- Upper end of a spin coater's motor. It holds the bearing that fixes the spindle's height and hangs the motor from a steel deck.
- Datum: the top face of the motor's tube, heights upward in mm.
- Tube: 57.15 outside, 52.4 bore. Two M4 tie screws come up through it at radius 22.5, 0° and 180°, and reach 6.
- Bearing 6003, 35 outside, 10 wide, from 2 to 12; inner ring 22.8 outside. The 17 shaft passes on upward.
- Deck: underside at 16, 4 thick, 28 hole; four M4 screws at radius 23.5 from 45° reach 8 below it.
- A labyrinth seal with 0.5 gaps lies on the deck. Its 28 recess, 3.2 deep, must be centred on the shaft.
- Loads: 60 N preload upward, hand push downward on the chuck, 43 N radial at the wafer, 88 above the datum. The lower bearing's middle is 65 below the datum, so the upper bearing takes 43 × 153 / 72 = 91 N. 12,000 rpm.
- The motor hangs in a 76 bore. 400 a year.

Tube, bearing, deck and labyrinth must sit true to the spindle, and this part centres them. It is turned from 6061 aluminium, with spigot and bearing seat cut in one chucking.

The seat is 34.99 mm, 0.01 mm under the bearing, for a light press. The preload pushes the bearing up against a ledge 2.5 mm wide, and a recess inside the ledge keeps the turning inner ring free. A groove for a circlip below the bearing takes the push when the chuck is pressed on; without it a hard push could shift the bearing in its light press.

A 52.36 mm spigot, 3 mm long, enters the tube. On top, a 27.96 mm pilot stands 7 mm high. It fills the deck's 4 mm and reaches 3 mm into the seal, so one diameter centres both and the 0.5 mm gaps stay even.

The bore round the shaft is 17.5 mm. The threads for deck and tie screws are blind.

CAD program (FreeCAD, mm):

```python
"""Top end bell. Its bearing is pressed in between a shoulder and a circlip, and locates the shaft."""

import math

import FreeCAD as App
import Part
from FreeCAD import Vector

EDGE = 0.5
DOME_Z = 192
MOTOR_D = 57.15
FIELD_H = 60
FIELD_BORE = 52.4
TOP_BELL_H, BOTTOM_BELL_H, BELL_SPIGOT, PILOT_D, PILOT_H = 16, 14, 3, 28, 7
DECK_T = 4
DECK_DOWN = 6
MOTOR_SCREW_R = 23.5
TIE_R = 22.5
DECK_Z = DOME_Z - DECK_DOWN - DECK_T
FIELD_Z = DECK_Z - TOP_BELL_H - FIELD_H
MOTOR_Z = FIELD_Z - BOTTOM_BELL_H
TOP_BEARING = (17, 22.8, 35, 10)
TOP_BEARING_Z = DECK_Z - 14
TOP_SEAT_GRIP = 0.01
SPIGOT_PLAY = 0.04
CIRCLIP_D = 37
CIRCLIP_GROOVE = 1.6
PITCH = {2.5: 0.45, 3: 0.5, 4: 0.7, 5: 0.8, 6: 1}
MOTOR_SCREW = (4, 12)
TIE_SCREW = (4, 80)
UP = Vector(0, 0, 1)
DOWN = Vector(0, 0, -1)


def on_circle(r, count, z=0, start=0):
    angles = [math.radians(start + 360 * k / count) for k in range(count)]
    return [Vector(r * math.cos(a), r * math.sin(a), z) for a in angles]


def turned(points):
    """A solid of revolution about z, through corners (r, z)."""
    corners = [Vector(r, 0, z) for r, z in points]
    face = Part.Face(Part.makePolygon(corners + corners[:1]))
    return face.revolve(Vector(0, 0, 0), UP, 360)


def holes(body, seats, direction, d, depth):
    for seat in seats:
        body = body.cut(Part.makeCylinder(d / 2, depth, seat, direction))
    return body


def tapped(body, seats, direction, d, length):
    """Blind threads for screws of that length: the tap goes 1.5 pitches further, its drill 3."""
    body = holes(body, seats, direction, d, length + 1.5 * PITCH[d])
    return holes(body, seats, direction, round((d - PITCH[d]) * 20) / 20, length + 3 * PITCH[d])


def ring_cut(body, r0, r1, z0, z1):
    """An annular groove about z."""
    return body.cut(turned([(r0, z0), (r1, z0), (r1, z1), (r0, z1)]))


bore, _, outside, width = TOP_BEARING
floor, top = TOP_BEARING_Z + width - FIELD_Z - FIELD_H, TOP_BELL_H + PILOT_H
spigot_r, pilot_r, seat_r = (FIELD_BORE - SPIGOT_PLAY) / 2, (PILOT_D - SPIGOT_PLAY) / 2, (outside - TOP_SEAT_GRIP) / 2
motor_seats = on_circle(MOTOR_SCREW_R, 4, TOP_BELL_H + DECK_T, 45)
tie_seats = on_circle(TIE_R, 2, MOTOR_Z - FIELD_Z - FIELD_H)

bell = turned([
    (seat_r + EDGE, -BELL_SPIGOT), (spigot_r - EDGE, -BELL_SPIGOT), (spigot_r, EDGE - BELL_SPIGOT), (spigot_r, 0),
    (MOTOR_D / 2, 0), (MOTOR_D / 2, TOP_BELL_H - EDGE), (MOTOR_D / 2 - EDGE, TOP_BELL_H), (pilot_r, TOP_BELL_H),
    (pilot_r, top - EDGE), (pilot_r - EDGE, top), (bore / 2 + 0.25, top), (bore / 2 + 0.25, floor + 1),
    (outside / 2 - 2.5, floor + 1), (outside / 2 - 2.5, floor), (seat_r, floor), (seat_r, EDGE - BELL_SPIGOT)])
bell = ring_cut(bell, bore / 2, CIRCLIP_D / 2, floor - width - CIRCLIP_GROOVE, floor - width)
bell = tapped(bell, motor_seats, DOWN, *MOTOR_SCREW)
bell = tapped(bell, tie_seats, UP, *TIE_SCREW)

result = bell
Part.show(result)
```
